Pins join a steel arm to the copper blade on each side of it, in a switch worked by hand. Distances are from the arm's middle plane.

- The arm is 3 mm thick, with a 9 mm hole. The pin must stay fixed in it.
- The blades are 4 mm thick, with 7 mm holes. On the contact their inner faces are 4 mm from the plane, and they must slide freely along the pin.
- Off the contact, springs push the blades inward. The pin must stop them 7.7 mm apart.
- Worst load: 2.8 kN across the pin, shared by the two blades.
- It may stand out at most 2 mm beyond the blades' outer faces.
- Indoor air, as cold as -25 °C; at rated current the switch's copper reaches 105 °C.
- With six in each switch, 18,000 are needed a year.

Stepped, small and needed 18,000 times a year: this is a cold-headed part, in C10C wire with zinc.

Both ends are 6.85 mm in diameter, which gives 0.15 mm of play in the blades. Each carries 1.4 kN on 36.9 mm², or 38 MPa in shear. The pin is 16 mm long, flush with the outer faces of the blades.

The middle is thicker, and its shoulders are 7.7 mm apart; they stop the blades. On one side the shoulder is an 8.9 mm pilot that passes through the arm's hole. On the other it is an 11 mm collar that cannot, so the pin is pressed in up to the collar and sits at the right depth. Between them a straight knurl, 3 mm long with 9.3 mm crests, bites into the 9 mm hole.

The ends have 0.4 mm chamfers, and one tip has two short flats.

The part in build123d (millimetres):

```python
"""Arm pin."""

from build123d import *

SIDES = (-1, 1)
STEEL_T = 3
BAR_T = 8
BLADE_T = 4
PIN_D = 6.85
PIN_FLATS = 4.5
PIN_TIP = 1.2
PIN_POINT = 0.4
PILOT_D = 8.9
COLLAR_D = 11
KNURL_D = 9.1  # a straight knurl with crests of 9.3, drawn plain
FLOAT = 0.3  # off the contact the blades close by this much, on to pilot and collar
SHOULDER = (BAR_T - FLOAT) / 2
PACK = BAR_T / 2 + BLADE_T  # middle plane to a blade's outer face
ARM_Z = -STEEL_T / 2
HANGING = (Align.CENTER, Align.CENTER, Align.MAX)

with BuildPart() as pin:
    Cylinder(PIN_D / 2, 2 * PACK)
    chamfer(pin.edges().filter_by(GeomType.CIRCLE), PIN_POINT)
    with Locations([(0, s * (PIN_FLATS + PIN_D) / 2, PACK) for s in SIDES]):
        Box(PIN_D, PIN_D, PIN_TIP, align=HANGING, mode=Mode.SUBTRACT)
    Cylinder(PILOT_D / 2, 2 * SHOULDER)
    Cylinder(KNURL_D / 2, STEEL_T)
    with Locations((0, 0, ARM_Z)):
        Cylinder(COLLAR_D / 2, SHOULDER + ARM_Z, align=HANGING)

result = pin.part
```
